We need the piece that closes the top of an aluminium frame in a patrol robot, and carries the camera mast and a lidar. The frame is welded; 40 are made a year.

Seen from above, with zero at the robot's middle and plus to the rear: four posts of 20 x 20 tube end under it at ±105 across, -85 and +165 along. The mast, a 60 x 3 tube, is welded on top at 0, +93; its cables come down inside it. The lidar stands on four spacers with M4 studs, 6 long, in a 56 x 56 square about 0, -88. Its two leads drop between them.

A person leaning on the mast brings 200 N and 46 N m to its root, from any side. The lidar weighs under 1 kg. Everything here stays dry inside the tower.

Four posts, a tube and four spacers all end on one level, so a flat plate does it: 6061, 8 thick, laser-cut, then drilled and tapped. It is 234 x 304, which leaves 2 to 3 outside the posts' side and rear faces for the weld, and 10 in front of the foremost lidar threads.

The 8 mm gives the spacers' studs their full 6 mm of thread without nuts below.

Under the mast is a 48 mm hole. It is smaller than the tube's 54 bore, so the tube's wall stands on solid metal, and the cables still pass. An equal hole under the lidar takes its leads.

A 150 x 50 window in the middle saves 160 g. Only 84 mm of plate is left beside it, but the mast's moment stays harmless there: 46 / 0.25 = 184 N at the front posts, 110 away, gives 20 N m, or 23 MPa.

The part in CadQuery (millimetres):

```python
"""Frame top."""

import cadquery as cq


def grid(xs, ys):
    return [(x, y) for y in ys for x in xs]


def pair(half, middle=0):
    return middle - half, middle + half


POSTS = grid(pair(105), (-85, 165))
POST = 20
FRAME_TOP_T = 8
FRAME_TOP_Y = (-126, 178)
LIDAR_PILLARS = grid(pair(28), pair(28))
MAST_Y = 93
MAST_D = 60
MAST_WALL = 3
LIDAR_Y = -88


def shifted(spots, *middles):
    return [(x + dx, y + dy) for dx, dy in middles for x, y in spots]


window = (
    cq.Workplane("XY")
    .rect(150, 50)
    .extrude(-FRAME_TOP_T)
    .edges("|Z")
    .fillet(12)
)

top = (
    cq.Workplane("XY")
    .center(0, sum(FRAME_TOP_Y) / 2)
    .rect(2 * (POSTS[1][0] + POST / 2 + 2), FRAME_TOP_Y[1] - FRAME_TOP_Y[0])
    .extrude(-FRAME_TOP_T)
    .edges("|Z")
    .fillet(4)
    .faces(">Z")
    .workplane(origin=(0, 0, 0))
    .pushPoints([(0, MAST_Y), (0, LIDAR_Y)])
    .hole(MAST_D - 4 * MAST_WALL)
    .faces(">Z")
    .workplane(origin=(0, 0, 0))
    .pushPoints(shifted(LIDAR_PILLARS, (0, LIDAR_Y)))
    .hole(4)
    .cut(window)
)

result = top
```
